Design the gear that takes a toy's spring torque from a ratchet and passes it to two idlers. 60,000 are needed each year.

z is along the axis, from the frame's middle plane.

- Seat: a hub 5.2 mm in diameter. The gear is held between a flange face at z 0.7 and a plate face at z 4.4, and turns freely between them.
- Idlers: acetal, 19 teeth, module 0.5, profile shift -0.25 module, z 3.3 to 6.2, 16.0 mm from the axis on both sides.
- Pawls: two acetal spring arms opposite each other, z 4.4 to 6.2. They lie within 7.2 mm radius, and their tips spring out to 8.15 mm. They push the gear anticlockwise, seen from +z, and must click past it the other way.
- Lost motion when the hand lets go: at most 20 degrees.
- Torque: 54 N mm, possibly all through one idler.
- A frame wall stands at z 6.8.

A centre distance of 16.0 mm with 19-tooth idlers of module 0.5 fixes 45 teeth. The gear is moulded in nylon, which runs well against acetal idlers and pawls.

The ratchet goes inside the gear and adds no length. A recess from z 4.3 to the near face at 5.7 is ringed by 24 saw teeth between radii of 7.5 and 8.2 mm. They limit lost motion to 15 degrees. Their steep faces take the pawls' push, and the slopes let them click past. About 2.5 mm of rim remains under the gear teeth.

The teeth are 2.5 mm wide. If one idler takes everything, the tooth force is 54 / 11.25 = 4.8 N, or roughly 11 MPa at the root.

A 7.6 mm boss lengthens the 5.3 mm bore to 3.4 mm and steadies the gear. The gate lies in a 0.5 mm deep notch in the boss's end, so its stub can't rub on the flange.

The part in CadQuery (millimetres):

```python
"""Main gear."""

from math import acos, cos, degrees, pi, radians, sin, tan
import cadquery as cq


def polar(radius, angle):
    return (radius * cos(radians(angle)), radius * sin(radians(angle)))


class Gear:
    """Involute teeth at 20 degrees; shift and addendum in modules."""

    def __init__(self, module, teeth, shift=0.0, addendum=1.0):
        self.module = module
        self.teeth = teeth
        self.shift = shift
        self.addendum = addendum

    @property
    def pitch_r(self):
        return self.module * self.teeth / 2

    @property
    def tip_r(self):
        return self.pitch_r + self.module * (self.shift + self.addendum)

    @property
    def root_r(self):
        return self.pitch_r + self.module * (self.shift - DEDENDUM)


PRESSURE_ANGLE = 20
TOOTH_THINNING = 0.1  # in modules, off every tooth
DEDENDUM = 1.4  # in modules: the tips stay off the roots through the whole play of the bearings
MAIN = Gear(0.5, 45, 0.25, 0.85)
END_PLAY = 0.2
DRAFT = 0.6
LEAD_IN = 0.2
ROOT_R = 0.3  # at the foot of a moulded sleeve
GATE_WELL_W, GATE_WELL_H = 1.4, 0.5  # sinks a gate's vestige below the end of a sleeve that runs against a face
DRUM_TO = -0.3
HUB_FLANGE_T = 1.0
SEAT_D, SEAT_PLAY = 5.2, 0.1
MAIN_Z = (3.2, 5.7)
MAIN_BOSS_D = 7.6
RECESS_Z = 4.3
RATCHET_TEETH, RATCHET_TIP_R, RATCHET_ROOT_R = 24, 7.5, 8.2


def toothed(gear, z):
    """The outline of a spur gear at height z, with one tooth on +x and rounded roots."""
    alpha = radians(PRESSURE_ANGLE)
    base_r = gear.pitch_r * cos(alpha)
    thickness = gear.module * (pi / 2 + 2 * gear.shift * tan(alpha) - TOOTH_THINNING)

    def half_angle(radius):
        roll = acos(base_r / radius)
        return degrees(thickness / (2 * gear.pitch_r) + tan(alpha) - alpha - tan(roll) + roll)

    working_r = gear.root_r + gear.module / 4
    flank = [(r, half_angle(r)) for r in (working_r, (working_r + gear.tip_r) / 2, gear.tip_r)]
    pitch, foot = 360 / gear.teeth, half_angle(working_r)
    outline = cq.Workplane("XY", origin=(0, 0, z)).moveTo(*polar(working_r, -foot))
    for k in range(gear.teeth):
        rising = [polar(r, k * pitch - a) for r, a in flank]
        falling = [polar(r, k * pitch + a) for r, a in reversed(flank)]
        outline = (
            outline.threePointArc(rising[1], rising[2])
            .lineTo(*falling[0])
            .threePointArc(falling[1], falling[2])
            .threePointArc(polar(gear.root_r, (k + 0.5) * pitch), polar(working_r, (k + 1) * pitch - foot))
        )
    return outline.close()


def revolved(outline):
    """A solid from (radius, height) corners, revolved about the shaft."""
    return cq.Workplane("XZ").polyline(outline).close().revolve(360, (0, 0, 0), (0, 1, 0))


def sleeve(diameter, root, end, blend):
    """A round sleeve that tapers down from its root, with a blend at its foot."""
    r = diameter / 2
    tip_r = r - (root - end) * tan(radians(DRAFT))
    return revolved([
        (0, root), (r + blend, root), (r + 0.3 * blend, root - 0.3 * blend), (r, root - blend),
        (tip_r, end), (0, end),
    ])


def round_bore(diameter, start, end):
    """A through bore with a lead-in at each mouth."""
    r = diameter / 2
    return revolved([(0, start), (r + LEAD_IN, start), (r, start + LEAD_IN), (r, end - LEAD_IN), (r + LEAD_IN, end), (0, end)])


def gate_well(diameter, z):
    """The notch across one wall of a sleeve's far end, in which the gate lies."""
    return cq.Workplane("XY", origin=(0, 0, z)).box(
        GATE_WELL_W, diameter / 2 + ROOT_R, GATE_WELL_H, centered=(True, False, False)
    )


FLANGE_TO = DRUM_TO + HUB_FLANGE_T
boss_end = FLANGE_TO + END_PLAY

# the ratchet ring
pitch = 360 / RATCHET_TEETH
ratchet = (
    cq.Workplane("XY", origin=(0, 0, RECESS_Z))
    .polyline([polar(r, k * pitch + a) for k in range(RATCHET_TEETH)
               for r, a in ((RATCHET_ROOT_R, 0), (RATCHET_TIP_R, 0), (RATCHET_TIP_R, pitch / 8))])
    .close()
    .extrude(MAIN_Z[1] - RECESS_Z)
)

result = (
    toothed(MAIN, MAIN_Z[0])
    .extrude(MAIN_Z[1] - MAIN_Z[0])
    .union(sleeve(MAIN_BOSS_D, MAIN_Z[0], boss_end, ROOT_R))
    .cut(ratchet)
    .cut(round_bore(SEAT_D + SEAT_PLAY, boss_end, RECESS_Z))
    .cut(gate_well(MAIN_BOSS_D, boss_end))
)
```
